- Carries up to 10 A from a switch's load tab to one plug pin; 600,000 a year.
- Datum: pin axis, on the supporting rib; x right, y back, z up.
- Pins 4.0 to 4.8 mm thick come from above and stop at z 3.5. A 3.8 mm gauge must hold with 2 N; a whole plug may need 54 N at most.
- Insulating pocket: 7.6 (x) by 13.6 (y), roof at z 9.8. Notches 7.2 wide let a flat strip out along x and stop it 0.5 above the rib. Two ribs hang from the roof to z 8.1, starting 3.95 either side of the axis in y, and stop the leaves there.
- The pocket's walls are 1.3 thick. A plastic post, 5 mm in diameter, stands at (−13.8, −0.4); the way to the switch runs between it and the pocket.
- Switch tab: 0.8 (x) by 4.8 (y), centred at (−6.7, −28.3), from z 10.5 up to 17.5. It is soldered after assembly.
- A bare neutral finger has its edge at x −12.0 beside the tab, z 14.1 to 14.6. Keep 3 mm away.

- One strip does both jobs, which saves a wire and a joint. It is 0.5 mm phosphor bronze, springy and solderable, cut and bent in a progressive die with 1 mm inside radii.
- Two leaves, 7 mm wide, rise from a wide foot, lean in to a 3.0 mm throat and flare out to lead the pin. A 4.0 mm pin spreads each by 0.5 mm, a 4.8 mm pin by 0.9 mm. I estimate 8 and 15 N a leaf, to be tested.
- The tail is 5.6 mm wide: 2.8 mm², or 3.6 A/mm² at 10 A.
- It turns up into a fork that goes 5 mm onto the tab. Nibs 0.72 mm apart pinch the 0.8 mm tab and hold the contact for soldering.
- The prongs have only 1.3 mm² together, but the tab and solder run beside them.
- The fork is 3.6 mm wide, which leaves 3.45 mm to the neutral finger before solder.

The model, in CadQuery:

```python
"""Live contact."""

import cadquery as cq
from math import copysign, cos, radians, sin

LEDGE = 33
ROW_Y = 12
SOCKET_ANGLE = -45
HOLE_SPAN = 19
HOLE_XY = HOLE_SPAN / 2 * cos(radians(SOCKET_ANGLE))
SWITCH_Y = -23
SWITCH_BODY = (22, 13.5, 13)
TAB_T = 0.8
TAB_LENGTH = 7
TAB_END = LEDGE - SWITCH_BODY[2] - TAB_LENGTH
CLIP_T, CLIP_R, CLIP_W, CLIP_Z, SPINE_W, SPINE_END = 0.5, 1, 7, 2.5, 7, 5.5
FOOT, LEAF = 5, [(41, 2.3), (90, 8.3), (-86, 1.7)]  # root, heel and flare: each turn, and the run after it
TAIL_W, TAIL_X, TAIL_Y, SHOULDER = 5.6, -8.1, SWITCH_Y - ROW_Y + HOLE_XY, 3.5
FORK_W, FORK_DEPTH, FORK_Z, SLOT, PINCH = 3.6, 5, TAB_END - CLIP_Z, TAB_T + 0.2, TAB_T - 0.08


def strip(workplane, corners, width):
    """A strip of sheet whose middle line follows the corners, with a round bend at each."""
    middle_r, half_t = CLIP_R + CLIP_T / 2, CLIP_T / 2
    points = [cq.Vector(*corner) for corner in corners]
    normals = [cq.Vector(0, 0, 1).cross((b - a).normalized()) for a, b in zip(points, points[1:])]
    bends = []  # centre, signed radius (left turns are positive), and the normals before and after
    for p, m, n in zip(points[1:], normals, normals[1:]):
        r = copysign(middle_r, m.cross(n).z)
        bends.append((p + (m + n) * (r / (1 + m.dot(n))), r, m, n))

    # Out along the left side, and back along the right
    start, end = normals[0] * half_t, normals[-1] * half_t
    first, last = points[0] + start, points[-1] + end
    outline = workplane.moveTo(first.x, first.y)
    for c, r, m, n in bends:
        a = c + m * (half_t - r)
        outline = outline.lineTo(a.x, a.y).threePointArc(
            c + (m + n).normalized() * (half_t - r), c + n * (half_t - r)
        )
    outline = outline.lineTo(last.x, last.y)
    first, last = points[0] - start, points[-1] - end
    outline = outline.lineTo(last.x, last.y)
    for c, r, m, n in reversed(bends):
        a = c + n * (-half_t - r)
        outline = outline.lineTo(a.x, a.y).threePointArc(
            c + (m + n).normalized() * (-half_t - r), c + m * (-half_t - r)
        )
    return outline.lineTo(first.x, first.y).close().extrude(width / 2, both=True)


def clip():
    # Two leaves on a wide, springy foot; the 3 mm throat presses on pins of 4.0 to 4.8 mm with 8 to 15 N
    heading = 0
    corners = [(FOOT, CLIP_T / 2)]
    for turn, run in LEAF:
        heading += turn
        x, y = corners[-1]
        corners.append((x + run * cos(radians(heading)), y + run * sin(radians(heading))))
    return strip(cq.Workplane("YZ"), [*[(-x, y) for x, y in reversed(corners)], *corners], CLIP_W)


def fork():
    """The corners of a live contact's fork, in x and height, from the tail's left edge to its right; two nibs pinch the tab."""
    prong = [(FORK_W / 2, 0), (FORK_W / 2, FORK_DEPTH), (SLOT, FORK_DEPTH), (PINCH / 2, FORK_DEPTH - 1), (SLOT / 2, 0)]
    prongs = [(side * x - HOLE_XY, FORK_Z + z) for side in (-1, 1) for x, z in prong[::-side]]
    return [(TAIL_X - TAIL_W / 2, FORK_Z - SHOULDER), *prongs, (TAIL_X + TAIL_W / 2, FORK_Z - SHOULDER)]


# A clip whose tail runs to the switch; its fork is pushed home on the load tab, and then soldered
spine = cq.Workplane("XY", origin=(TAIL_X, 0, 0)).box(
    SPINE_END - TAIL_X, SPINE_W, CLIP_T, centered=(False, True, False)
)
tail = strip(
    cq.Workplane("YZ", origin=(TAIL_X, 0, 0)),
    [(SPINE_W / 2, CLIP_T / 2), (TAIL_Y, CLIP_T / 2), (TAIL_Y, FORK_Z - SHOULDER)],
    TAIL_W,
)
prongs = cq.Workplane("XZ", origin=(0, TAIL_Y, 0)).polyline(fork()).close().extrude(CLIP_T / 2, both=True)

result = clip().union(spine).union(tail).union(prongs)
```
